Where a drone's folding arm meets the body, its leads pass through an opening of 4.6 x 9.8 mm with 1.5 mm corners, and this part has to hold them there, guard them from the edge and keep out most of the rain. The wall is 2.65 mm thick at the front arms and 3.25 mm at the rear ones, and the arm's root turns right in front of its outer face, so nothing may stand out there. The leads lie in a single column 7.8 mm high, three of 1.6 mm with a 1 mm one at each end (the rear arms have only one thin lead), they flex each time the arm swings through up to 118°, and at four per aircraft we need 32,000 yearly.

Silicone stays soft in the cold and gives with the leads each time the arm folds, where a hard bush would saw at them.

The body is 4.9 x 10.1 mm, 0.15 mm larger than the opening all round. At exactly 4.6 x 9.8 mm nothing would squeeze it there, and leads that push inward as the arm folds could carry it out of the wall and then lie on the bare edge; the squeeze holds it and presses the slot onto the thick wires. It is only 1.9 mm long, and the squeeze lengthens it by 0.25 mm at most: even in the thinner wall it ends 0.5 mm short of the outer face, so the turning root can't rub it, and one part serves front and rear. A lip 0.4 mm wider than the opening all round lies against the inside of the wall and stops it from being pulled out.

One slot of 1.6 x 8 mm takes the whole column, since separate holes would leave webs of about 0.1 mm between the thick wires. The thick wires touch both its sides, but being round they leave small gaps between them. The 1 mm leads leave small gaps too, and at the rear arms one end of the slot is empty, so the spray test must show whether these need a dab of sealant.

It has no undercut and is pressed in a plain two-part mould.

The part in CadQuery (millimetres):

```python
"""Hinge grommet. Grips the arm's harness in the body's window; its lip lies inside the wall at z = 0."""

import cadquery as cq

WINDOW = (4.6, 9.8)
GROMMET_L = 1.9
SQUEEZE = 0.15  # the body is this much larger than the window all round, so that it holds in the wall
CORNER_R = 1.5


def rect(w, l, r):
    """A rectangle with rounded corners."""
    return cq.Sketch().rect(w, l).vertices().fillet(r).reset()


def window(by):
    """The window's outline moved outward all round."""
    return rect(WINDOW[0] + 2 * by, WINDOW[1] + 2 * by, CORNER_R + by)


body = cq.Workplane("XY").placeSketch(window(SQUEEZE)).extrude(GROMMET_L)
lip = (
    cq.Workplane("XY")
    .placeSketch(window(0.4), window(-0.1).moved(cq.Location(cq.Vector(0, 0, -0.8))))
    .loft(ruled=True)
)
slot = (
    cq.Workplane("XY", origin=(0, 0, -1))
    .placeSketch(rect(1.6, WINDOW[1] - 1.8, 0.5))
    .extrude(GROMMET_L + 2)
)

result = body.union(lip).cut(slot)
```
